A full kettle is lifted and tipped by this part, with one hand in an oven cloth. Take the pivot axis as datum. Two upright lugs have their inner faces 182 mm apart; the part turns against them on 8 mm journals. The lid's knob reaches 48.5 mm above the axis, and the hand needs 60 mm over it. For storage the part folds to either side and may rest on the belly, a ball of 100 mm radius centred 76.5 mm below the axis. A spout stands in the plane of the pivots, 142 mm from the middle at axis height. The pull is 120 N upward at the grip, without a permanent set. The shop makes 1,000 a year.

Bending at the crown governs. With each end taking 60 N, 89.5 mm from the middle, a 20 × 3 mm strap sees 5,370 N·mm on 30 mm³: 179 MPa, even if the ends could slide. Annealed copper yields near 70 MPa, so the strap is hard-rolled copper at 250 MPa, laser cut and formed cold.

The crown's inner face is 123 mm above the axis, which leaves 75 mm over the knob. Folded, its inner edge meets the belly 121.5° from upright, and that contact is the stop.

The ears are flat, with a 12 mm end radius, and lie against the lugs. Their 8.3 mm eyes turn freely on the journals. Above them the strap cranks outward by 45° and rolls into a bow of 53.5 mm radius, 222 mm across overall, well short of the spout. Short straights between the bends give the tools a grip.

CAD program (CadQuery, mm):

```python
"""Handle."""

from math import cos, radians, sin
import cadquery as cq

STRAP = 3  # handle and lugs: hard-rolled copper, Cu-DHP R290 (yields at 250 MPa), never annealed
BELLY_R = 100
LUG_X = 91
EYE_D = 8.3
STRAP_W, EAR_R, EAR_L, EAR_TAPER = 20, 12, 19, 6
CRANK_R, CRANK_ANGLE, BOW_R, BOW_ANGLE, BETWEEN = 6, 45, 53.5, 120, 3.5
EAR_X = LUG_X - STRAP / 2


def handle_line():
    """Middle of the strap, from one ear over the crown to the other; the pivots lie on the x axis."""
    points = [(EAR_X, -EAR_R), (EAR_X, EAR_L)]
    heading = 90
    for radius, angle in (CRANK_R, -CRANK_ANGLE), (BOW_R, BOW_ANGLE):
        x, y = points[-1]
        chord = 2 * radius * sin(radians(abs(angle) / 2))
        x += chord * cos(radians(heading + angle / 2))
        y += chord * sin(radians(heading + angle / 2))
        heading += angle
        run = (x + BETWEEN * cos(radians(heading)), y + BETWEEN * sin(radians(heading)))
        points += [(x, y), run]
    points += [(-x, y) for x, y in reversed(points)]

    line = cq.Workplane("XY").moveTo(*points[0])
    for run, bend in zip(points[1:-1:2], points[2:-1:2]):
        line = line.lineTo(*run).tangentArcPoint(bend, relative=False)
    return line.lineTo(*points[-1])


def strap_outline(length):
    """One ear and so much of the strap, along x from the pivot."""
    ear_x = EAR_R * sin(radians(EAR_TAPER))
    ear_y = EAR_R * cos(radians(EAR_TAPER))
    return (
        cq.Workplane("YZ")
        .moveTo(ear_x, -ear_y)
        .threePointArc((-EAR_R, 0), (ear_x, ear_y))
        .lineTo(EAR_L, STRAP_W / 2)
        .lineTo(length, STRAP_W / 2)
        .lineTo(length, -STRAP_W / 2)
        .lineTo(EAR_L, -STRAP_W / 2)
        .close()
        .moveTo(0, 0)
        .circle(EYE_D / 2)
    )


section = handle_line().offset2D(STRAP / 2)
outline = strap_outline(2 * BELLY_R)
handle = section.extrude(2 * EAR_R, both=True).intersect(
    outline.extrude(2 * BELLY_R, both=True)
)

result = handle
```
